On two of a drone's arms, the floor of the motor housing also has to carry a spray nozzle on a hanging rod. Design that floor.

Datum: the motor's axis, x outwards. The housing's underside is a 100 x 42 mm rectangle from x = -54 to 46, with M3 threads, 7 mm deep, at x = -50.4 and 42.4, y = ±17.2. The rod's holder is round, 23 mm across, and comes up from below at x = 58. It has an M4 thread in its flat top. A speed controller is stuck to the floor's upper face with a 68 x 28 mm thermal pad centred on x = 0, and loses its heat there.

Somebody walking into the nozzle pushes with 50 N along x, 201 mm below the floor's underside. Spray mist is always about. The quantity is 400 a year.

The knock decides the thickness. At the floor's mid-plane 50 N makes 50 × 203 mm = 10.2 N·m. The narrowest loaded section is at the M4 hole, where 24.8 mm of width is left. In 4 mm sheet that gives 66 mm³ and 154 MPa, even if the whole moment crosses there; 6061-T6 yields at about 276 MPa. In 2 mm sheet the stress would be four times as high, and the tab would bend.

So it is one flat aluminium piece, laser-cut, tumbled and anodised. Aluminium also spreads the controller's heat and gives its pad a flat face.

The outline follows the housing's 100 x 42 mm. From there a tab tapers to an end with rounded corners at x = 69.5, level with the edge of the rod's holder. A 4.5 mm hole at x = 58 takes the holder's screw, and four 3.4 mm holes match the housing's threads.

The model, in OpenSCAD:

```openscad
// Nozzle cover.

$fn = 96;

CLEAR_3 = 3.4;
CLEAR_4 = 4.5;
BOX_IN = -54;
BOX_OUT = 46;
BOX_W = 42;
COVER_SCREWS = [for (x = [BOX_IN + 3.6, BOX_OUT - 3.6], y = [-17.2, 17.2]) [x, y]];
NOZZLE_COVER_T = 4;
GEAR_D = 18;
GEAR_FLATS = 23;
ROD_X = 58;

module plate() {
    translate([BOX_IN, -BOX_W / 2])
        offset(r = 1) offset(delta = -1)
            square([BOX_OUT - BOX_IN, BOX_W]);
}

// Tapered tab around the rod, with its two tip corners rounded
module tab() {
    r = GEAR_D / 2;
    tip_x = ROD_X + GEAR_FLATS / 2;
    root_x = BOX_OUT - 1;
    turn = atan2(tip_x - root_x, BOX_W / 2 - GEAR_D / 2);
    round_y = GEAR_D / 2 - r * tan(turn / 2);

    hull() {
        polygon([[root_x, -BOX_W / 2], [ROD_X, 0], [root_x, BOX_W / 2]]);
        for (side = [-1, 1])
            translate([tip_x - r, side * round_y])
                circle(r = r);
    }
}

module cover_outline() {
    difference() {
        union() {
            plate();
            tab();
        }
        translate([ROD_X, 0])
            circle(d = CLEAR_4);
        for (p = COVER_SCREWS)
            translate(p)
                circle(d = CLEAR_3);
    }
}

linear_extrude(height = NOZZLE_COVER_T)
    cover_outline();
```
